You are designing the handle of a carton hook for a wearable lifting aid. It guides the hook in the palm, and passes the load from a strap above to the steel below.

The steel is a 6 mm rod, all in one plane where you meet it. Its straight cross part is the datum; it turns down at both ends on 9 mm centre-line radii into legs 90 mm apart. You may cover the legs down to 15 mm below the datum. A 15 mm webbing strap, 1.5 mm thick, is sewn in a loop round your part, in the middle and no more than 45 mm above the datum. It pulls straight up with 147 N, and 294 N in a proof test.

Gloved and sweaty hands hold it, and it gets dropped. We make 4,000 a year.

The grip has to hold the rod without a screw or a rattle, so it is moulded straight over the steel. Glass-filled nylon, PA6-GF30, is tough and stiff enough to carry the strap's pull.

A round sleeve, 11 mm across, encloses the cross part, both corners and the first 4 mm of each straight leg. That leaves 2.5 mm of plastic round the rod, and the corners keep it from turning. A flat web, 4 mm thick, narrows upward from the legs to the strap, spreads the pull over the cross part and lies in the palm.

The strap goes round a 6 mm bar, 38 mm above the datum, over a slot 17 mm wide. Under the proof load the bar sees 294 × 17 / 8 = 625 N mm on 21.2 mm³, about 29 MPa. Everything is symmetrical about the rod's plane, so the mould parts there and the legs leave on that line.

The model, in build123d:

```python
"""Hook grip."""

from functools import cache
from build123d import *

WEBBING = 15
HOOK_D, HOOK_BEND_R, HOOK_SPAN, HOOK_LEG, HOOK_PRONG, HOOK_ANGLE = 6, 9, 90, 19, 42, 113
GRIP_SLEEVE, GRIP_WEB, GRIP_DROP, GRIP_TOP, GRIP_BAR = 11, 4, 13, 38, 6


def flipped(corners):
    return [(-x, *rest) for x, *rest in reversed(corners)]


def whole(half):
    return [*half, *flipped(half)]


def outline(corners, z=0):
    """The face inside an outline."""
    with BuildSketch() as sketch:
        Polygon(*[corner[:2] for corner in corners], align=None)
        for x, y, radius in corners:
            if radius:
                fillet(sketch.vertices().sort_by_distance((x, y, 0))[0], radius)
    return Pos(0, 0, z) * sketch.face()


def rectangle(x0, x1, y0, y1, radius=0):
    return [(x0, y0, radius), (x1, y0, radius), (x1, y1, radius), (x0, y1, radius)]


def rod_course(table, radius):
    """The centre line of a bent rod or tube, and the frame at the start of each row; x is the heading."""
    here, edges, frames = Location(), [], []
    for feed, turn, angle in table:
        frames.append(here)
        start, here = here.position, here * Pos(feed, 0) * Rot(turn, 0, 0)
        edges.append(Edge.make_line(start, here.position))
        if angle:
            arc = [here * Pos(0, 0, radius) * Rot(0, -angle * share, 0) * Pos(0, 0, -radius) for share in (0, 0.5, 1)]
            edges.append(Edge.make_three_point_arc(*(at.position for at in arc)))
            here = arc[-1]
    return Wire(edges), [*frames, here]


ALONG_X = Rot(0, 90, 0)
HOOK_TABLE = [(HOOK_PRONG, 0, HOOK_ANGLE), (HOOK_LEG, 90, 90), (HOOK_SPAN - 2 * HOOK_BEND_R, 0, 90),
              (HOOK_LEG, -90, HOOK_ANGLE), (HOOK_PRONG, 0, 0)]
HOOK_COURSE, HOOK_FRAMES = rod_course(HOOK_TABLE, HOOK_BEND_R)
HOOK_START = Rot(90, 0, 0) * (HOOK_FRAMES[2] * Pos(HOOK_SPAN / 2 - HOOK_BEND_R, 0)).inverse()


def make_hook():
    with BuildPart() as hook:
        with BuildSketch(Plane(HOOK_START * ALONG_X)):
            Circle(HOOK_D / 2)
        sweep(path=HOOK_START * HOOK_COURSE)
        chamfer([edge for end in hook.faces().filter_by(GeomType.PLANE) for edge in end.edges()], 1)
    return hook.part


@cache
def grip_body():
    """A palm plate, a sleeve round the hook's bar and corners, and a bar for the hand strap."""
    half, slot = HOOK_SPAN / 2, WEBBING / 2 + 1
    web = whole([(half, -GRIP_DROP + 2, 2), (half, 0, 8), (slot + 3.5, GRIP_TOP + 2.2, 3)])
    with BuildLine() as sleeve:
        FilletPolyline((-half, -GRIP_DROP), (-half, 0), (half, 0), (half, -GRIP_DROP), radius=HOOK_BEND_R)
    with BuildPart() as grip:
        with BuildSketch(Plane((-half, -GRIP_DROP, 0), x_dir=(0, 0, 1), z_dir=(0, 1, 0))):
            Circle(GRIP_SLEEVE / 2)
        sweep(path=sleeve.wire())
        extrude(outline(web), GRIP_WEB / 2, both=True)
        extrude(outline(rectangle(-slot, slot, GRIP_TOP - 7, GRIP_TOP + 5, 1)), GRIP_WEB, both=True, mode=Mode.SUBTRACT)
        with Locations((0, GRIP_TOP)):
            Cylinder(GRIP_BAR / 2, 2 * slot + 5, rotation=(90, 90, 0))
    return grip.part


with BuildPart() as grip:
    add(grip_body())
    add(make_hook(), mode=Mode.SUBTRACT)

result = grip.part
```
